Half of a roll joint that fits between two modules of a bench arm. Heights are from its flat back; the hinge axis is square to that.

- Hinge: takes a wheel 20.6 mm across and 3.2 mm high, with 20 conical notches on a 21 mm circle (35 degree flanks, 4 mm wide at 0.4 mm above the wheel). Its ear is 24 mm across and must swing 90 degrees each way. A 10 mm screw clamps it from the back.
- Axle: 12.6 mm, axis 13 mm high, crossing the hinge axis. Its 15 mm head goes in from the hinge's side and must sit sunk. A flat on the head, 6.5 mm from the axis, is turned down to pass over the socket's ear. From the head's end to the rotor's face is 12.8 mm.
- Lock screw: 8 mm thread, pitch 2 mm, 7.9 mm long, square to the axle at mid-length, from one side. Its tip stands 5.3 mm from the axle's axis, in a groove round the axle, with 1.2 mm left under the 11.6 mm knob.
- Holds 0.2 N m in roll and 0.5 N m in bending, without rocking.
- 100 a year, up to 35 °C, no tooling.

A block 13 mm long, 24 mm wide and 26 mm high surrounds the axle. It starts 14.5 mm from the hinge axis, so the neighbour's 12 mm ear radius swings past it. With the lock at mid-length, its knob keeps 0.7 mm from the turning rotor.

The bore is 13 mm. Opposite the screw it has two flats at right angles, and the screw presses the axle into this V, so it cannot rock. The mouth is countersunk at 45 degrees to take the axle's head.

The socket prints in PLA on its flat back, pocket up. The bore then lies on its side, so its top is two 45 degree slopes and a short bridge. The lock thread has the same roof and no ridges there.

That thread has only the 5.5 mm side wall to hold in, the weak point of the block. Five printed walls make it nearly solid. The ear is 6 mm thick, with 20 half cones in its pocket to fit the wheel.

The part in build123d (millimetres):

```python
"""Adapter socket. Pocket eye at the origin, flat back on z = 0."""

from collections import namedtuple
from functools import cache
from math import ceil, radians, tan
from build123d import *

PLAY = 0.2  # a side, taken off the shaft
EDGE = 0.4  # chamfer on bed edges and lead-ins
FLANK = 35  # of threads and teeth: prints without drooping
ROOF_ROOM = 0.2  # over a lying hole, for its bridge to sag into
Thread = namedtuple("Thread", "d pitch depth crest ease")
HINGE_THREAD = Thread(10, 2, 0.85, 0.45, 0.1)  # 0.2 clear at crest and flank; it carries the clamp, not the moment
LOCK_THREAD = HINGE_THREAD._replace(d=8)
EAR_D = 24
EAR_T = 6
TEETH = 20
POCKET_D = 21
POCKET_DEPTH = 3.2
TOOTH_D = 4  # at the pocket's floor; the teeth are half cones against its wall
TOOTH_H = 2.6
BORE_D = 10.2
AXLE_BITE = 1  # how deep the lock screw's tip stands in the axle's groove
VEE_RELIEF = 0.5  # between the seat's two flats
LOCK_GAP = 1.2  # under the knob when the cone first bears
ADAPTER_X = 14.5
ADAPTER_L = 13  # keeps the rotor 0.7 clear of the lock's knob
ADAPTER_H = 26
AXLE_D = 13
AXLE_HEAD_D = 15  # sunk in the block's face toward the hinge, so that the rotor stays on with the lock screw out
AXLE_RIM = 0.8  # from that face to the head's cone
AXLE_FLOAT = 0.4
SHORT_LOCK_L = EAR_D / 2 + LOCK_GAP - (AXLE_D / 2 - PLAY - AXLE_BITE)
UP = (Align.CENTER, Align.CENTER, Align.MIN)
DOWN = (Align.CENTER, Align.CENTER, Align.MAX)


def root_radius(thread, play=0.0):
    return thread.d / 2 - thread.depth - play


@cache
def threaded_rod(thread, length, play=0.0, ease=0.0):
    """A right-hand thread along z, with a crest on +x at z = 0. It runs on past z = 0 and z = length."""
    pitch = thread.pitch
    root, crest, turns = root_radius(thread, play), thread.d / 2 - play, ceil(length / pitch)
    out = crest + pitch / 40
    narrow = thread.crest / 2 + ease
    wide = narrow + (out - root) * tan(radians(FLANK))
    with BuildPart() as groove:
        with BuildLine() as path:
            Helix(pitch, pitch, root)
        with BuildSketch(Plane.XZ):
            Polygon((root, -narrow), (out, -wide), (out, wide), (root, narrow), align=None)
        sweep(path=path.line, is_frenet=True)
    with BuildPart() as rod:
        with Locations((0, 0, -pitch / 3)):
            Cylinder(crest, length + 2 * pitch / 3, rotation=(0, 0, 100), align=UP)
        with Locations(*[(0, 0, (turn + 0.5) * pitch) for turn in range(-2, turns + 1)]):
            add(groove.part, mode=Mode.SUBTRACT)
    return rod.part


@cache
def tapped_hole(thread, length, both_ends=True):
    """The room of a female thread from z = 0 to length, countersunk at z = 0 or at both ends."""
    mouth, core = thread.d / 2 + 0.1, root_radius(thread) - 0.1
    with BuildPart() as room:
        add(threaded_rod(thread, length))
        Cone(mouth, core, mouth - core, align=UP)
        if both_ends:
            with Locations((0, 0, length)):
                Cone(core, mouth, mouth - core, align=DOWN)
    return room.part


def roof(r):
    """The top of a lying hole, toward +x: two 45 degree slopes and a short bridge, in place of a round arch."""
    with BuildSketch() as section:
        Rectangle(r, r, rotation=-45, align=Align.MIN)
        split(bisect_by=Plane.YZ.offset(r + ROOF_ROOM), keep=Keep.BOTTOM)
    return section.sketch


def lying_thread(thread, length, both_ends=True):
    """The room of a female thread that is printed lying, +x up: no thread hangs from its roof."""
    with BuildPart() as room:
        with BuildSketch():
            add(roof(thread.d / 2 + PLAY))
        extrude(amount=length)
        add(tapped_hole(thread, length, both_ends))
    return room.part


def vee_seat(d, heading):
    """The section of a swivel's bore, with two flats at right angles on the side toward heading."""
    with BuildSketch() as section:
        Rectangle(d / 2, d / 2, rotation=heading - 45, align=Align.MIN)
        Circle(d / 2 + VEE_RELIEF, mode=Mode.INTERSECT)
        Circle(d / 2)
    return section.sketch


def tooth():
    """A tooth on z = 0, and the notch that it wedges in."""
    with BuildPart() as cone:
        Cone(TOOTH_D / 2, TOOTH_D / 2 - TOOTH_H * tan(radians(FLANK)), TOOTH_H, align=UP)
    return cone.part


@cache
def pocket():
    """The room that a toothed pocket and its plain bore take out of an ear whose back is z = 0."""
    floor, bore, rim = EAR_T - POCKET_DEPTH, BORE_D / 2, POCKET_D / 2
    with BuildPart() as room:
        with BuildSketch(Plane.XZ):
            Polygon((0, 0), (bore + EDGE, 0), (bore, EDGE), (bore, floor), (rim, floor), (rim, EAR_T - EDGE), (rim + EDGE, EAR_T), (0, EAR_T), align=None)
        revolve(axis=Axis.Z)
        with Locations((0, 0, floor)), PolarLocations(rim, TEETH):
            add(tooth(), mode=Mode.SUBTRACT)
    return room.part


ADAPTER_AXIS = Plane((ADAPTER_X, 0, ADAPTER_H / 2), x_dir=(0, 0, 1), z_dir=(1, 0, 0))
ADAPTER_SIDE = Plane((ADAPTER_X + ADAPTER_L / 2, -EAR_D / 2, ADAPTER_H / 2), x_dir=(0, 0, 1), z_dir=(0, 1, 0))

sink = AXLE_HEAD_D / 2 + AXLE_RIM + AXLE_FLOAT
with BuildPart() as part:
    with BuildSketch():
        Circle(EAR_D / 2)
        Rectangle(ADAPTER_X, EAR_D, align=(Align.MIN, Align.CENTER))
    extrude(amount=EAR_T)
    with Locations((ADAPTER_X + ADAPTER_L / 2, 0)):
        Box(ADAPTER_L, EAR_D, ADAPTER_H, align=UP)
    chamfer(part.edges().group_by(Axis.Z)[0], EDGE)
    add(pocket(), mode=Mode.SUBTRACT)
    with BuildSketch(ADAPTER_AXIS):  # the bore, with its V seat and its roof
        add(vee_seat(AXLE_D, -90))
        add(roof(AXLE_D / 2))
    extrude(amount=ADAPTER_L, mode=Mode.SUBTRACT)
    with Locations(ADAPTER_AXIS):  # countersunk for the axle's head
        Cone(sink, AXLE_D / 2 - PLAY, sink - AXLE_D / 2 + PLAY, align=UP, mode=Mode.SUBTRACT)
    with Locations(ADAPTER_SIDE):
        add(lying_thread(LOCK_THREAD, SHORT_LOCK_L, both_ends=False), mode=Mode.SUBTRACT)

result = part.part
```
